- Hangs an oil cooler and an oil filter head under the roof of a compressor.
- Datum: the cabinet's front left corner on the floor; x right, y back, z up.
- Roof: flat underside at z 998.5.
- Cooler: estimated at 14 kg with oil, x 932 to 997, top at z 925. Its rail has a flat face at x 932 with M6 nuts at z 940, y 205 and 535.
- When the right panel is off for service, the cooler hangs from this part alone.
- Filter head: estimated at 3 kg with can and oil, axis at x 820, y 195. Its top is at z 910, with M6 threads at x 862, y 195 and 245.
- Air up to the heat of the machine room, with traces of oil; steady vibration from hoses.
- Quantity: 1,500 a year.

Two loads hang at different heights and on opposite sides of x 932. One bent sheet reaches both, laser cut from 3 mm S235 and coated with the roof.

- **Wall:** 390 mm long with its face at x 932, where the cooler's rail bears. With the right panel off, the cooler's weight acts 34 mm from the sheet's middle: 14 × 9.81 × 34 / (376 × 3² / 6) = 8 MPa across the screw holes. Except at the tab, the lower edge stays 3 mm above the cooler.
- **Top flange:** 30 mm wide and flat against the roof, for welding.
- **Tab:** 74 mm wide, bent out at z 910 to lie on the filter head. The filter's axis is 106 mm from the bend: 3 × 9.81 × 106 / (74 × 3² / 6) = 28 MPa. This is the highest stress in the part and leaves room for vibration.
- **Holes:** 7 mm for M6, which lets cooler and filter head shift a little to meet their pipe.

The part in OpenSCAD (millimetres):

```openscad
// Cooler hanger.

$fn = 96;
eps = 0.01;

PANEL_HOLE = 7;  // ISO 273 coarse, for the M6 screws of cooler and filter head
HEIGHT = 1000;
SHEET = 1.5;
BASE_SHEET = 3;
FILTER = [820, 195, 865];  // underside of the oil filter head
FILTER_H = 45;
FILTER_BACK = 62;
FILTER_SCREWS = [[42, 0], [42, 50]];
COOLER = [932, 50, 625];
COOLER_L = 640;
DUCT_H = 60;
TUBES = 8;
TUBE_H = 6;
FIN_H = 23;
ROW = TUBE_H + FIN_H;
TOP_PLATE = 4;
CORE_H = TUBES * ROW + 4;  // the headers end 4 above the top tube
COOLER_H = DUCT_H + CORE_H + TOP_PLATE;
INNER_RAIL = 410;
RAIL_INSET = 40;
RAIL_NUT = 15;

t = BASE_SHEET;
x = COOLER.x;
top = HEIGHT - SHEET;
low = COOLER.z + COOLER_H + 3;
middle = COOLER.y + COOLER_L / 2;
shelf = FILTER.z + FILTER_H;

// Where the cooler's inner rail is screwed to the hanger: y and z.
hanger_holes = [for (s = [-1, 1])
    [middle + s * (INNER_RAIL / 2 - RAIL_INSET), COOLER.z + COOLER_H + RAIL_NUT]];

// A rectangle from the origin with its corner there rounded.
module rounded_corner(a, b, r) {
    hull() {
        translate([r, r]) circle(r);
        translate([r, 0]) square([a - r, b]);
        translate([0, r]) square([a, b - r]);
    }
}

// The section of a folded sheet: legs a and b from the outer corner at the
// origin, and a bend with an inside radius of t.
module fold_section(a, b, t) {
    difference() {
        rounded_corner(a, b, 2 * t);
        translate([t, t]) rounded_corner(a - t + eps, b - t + eps, t);
    }
}

// Extrudes an x, z section along y.
module pull_y(start, end) {
    translate([0, end, 0])
        rotate([90, 0, 0])
            linear_extrude(end - start) children();
}

difference() {
    union() {
        // upright with the top flange
        pull_y(middle - INNER_RAIL / 2 + 10, middle + INNER_RAIL / 2 - 10)
            translate([x, top])
                rotate(180) fold_section(30, top - low, t);

        // shelf for the oil filter head, joined to the upright
        pull_y(FILTER.y - 12, FILTER.y + FILTER_BACK)
            translate([x, shelf])
                mirror([1, 0]) fold_section(x - FILTER.x - 30, low - shelf + eps, t);
    }

    for (p = hanger_holes)
        translate([x - t - eps, p[0], p[1]])
            rotate([0, 90, 0]) cylinder(d = PANEL_HOLE, h = t + 2 * eps);

    for (p = FILTER_SCREWS)
        translate([FILTER.x + p[0], FILTER.y + p[1], shelf - eps])
            cylinder(d = PANEL_HOLE, h = t + 2 * eps);
}
```
